Oil vapour at about 240 C passes through this piece to the top nozzle of a small diffusion pump, and on the way the piece forms the outer wall of the second ring nozzle. Take the end face of the chimney below as datum: that chimney has a 31 mm neck with a 26 mm bore, eight 8 mm ports centred 5.5 mm down, and widens to 36 mm at 10.5 down; above, a cap has a 17.1 mm socket, 2 deep, with its floor 45 mm up, and a 21 mm bore from 35 to 43 up that forms a ring throat round this piece, while an M3 rod on the axis clamps the stack. In both nozzles the throat must be the narrowest point, the cap's jet must reach the surrounding 50 mm barrel 14 mm above the datum unhindered, and pumped gas must get past; 1,000 a year.

The piece is a stepped tube, turned from aluminium 6061-T6, which carries heat up the stack and keeps the nozzles hot. Six ports are drilled in a jig.

- **Second nozzle:** a skirt with a 40 mm bore leaves a 2 mm ring round the 36 mm chimney. That is 239 mm2, against 402 in the ports that feed it. The skirt flares to 43 mm at its lip, and its 44 mm outside leaves 3 mm all round for gas.
- **Top nozzle:** the 18 mm stem leaves a 1.5 mm ring in the cap, 92 mm2. The 15 mm bore less the rod, and the six 6 mm ports, give 170 mm2 each, so the throat governs.
- **Clear wall:** the stem stays slim down to 11 mm above the datum, below the point where the jet lands.
- **Fits:** a 31.1 mm socket, 2 mm deep, centres it below. Its 17 mm neck enters the cap, with a 1 mm wall and 1.7 mm webs between the ports at the bore.

CAD program (FreeCAD, mm):

```python
"""Upper chimney. Heights are from the skirt's lip, 15 mm below the end face of the chimney below."""

import math

import FreeCAD as App
import Part
from FreeCAD import Vector

SLIP = 0.05
LOWER_R = 18
LOWER_TOP_R = 13
LOWER_NECK_R = 15.5
THROAT = 2
SOCKET = 2
UPPER_R, UPPER_SEAT, STEM_R, STEM_BORE_R, STEM_NECK_R, STEM_ROOT, STEM_LIP, UPPER_H = 22, 15, 9, 7.5, 8.5, 26, 51, 60
UPPER_PORTS = (6, 6, 55)
UPPER_OUTSIDE = [(STEM_NECK_R, UPPER_H), (STEM_NECK_R, STEM_LIP + 0.5), (STEM_R, STEM_LIP), (STEM_R, STEM_ROOT),
                 (UPPER_R, UPPER_SEAT - 1), (UPPER_R, 0)]
UPPER_INSIDE = [(UPPER_R - 0.5, 0), (LOWER_R + THROAT, 3.5), (LOWER_R + THROAT, UPPER_SEAT - SOCKET),
                (LOWER_NECK_R + SLIP, UPPER_SEAT - SOCKET), (LOWER_NECK_R + SLIP, UPPER_SEAT), (LOWER_TOP_R, UPPER_SEAT),
                (STEM_BORE_R, STEM_ROOT - 3), (STEM_BORE_R, UPPER_H)]


def turned(outline):
    points = [Vector(r, 0, z) for r, z in outline]
    face = Part.Face(Part.makePolygon(points + points[:1]))
    return face.revolve(Vector(0, 0, 0), Vector(0, 0, 1), 360)


def ports(count, d, r, z, depth):
    """Radial drills that start 1 mm outside radius r and end at depth below it."""
    drills = []
    for i in range(count):
        angle = math.radians(360 / count * (i + 0.5))
        out = Vector(math.cos(angle), math.sin(angle), 0)
        drills.append(Part.makeCylinder(d / 2, depth + 1, out * (r + 1) + Vector(0, 0, z), out * -1))
    return drills


def chimney(outline, count, d, z):
    """A turned tube with a ring of vapour holes in its neck."""
    depth = outline[0][0] - outline[-1][0] + 1
    return turned(outline).cut(ports(count, d, outline[0][0], z, depth))


result = chimney(UPPER_OUTSIDE + UPPER_INSIDE, *UPPER_PORTS)
Part.show(result)
```
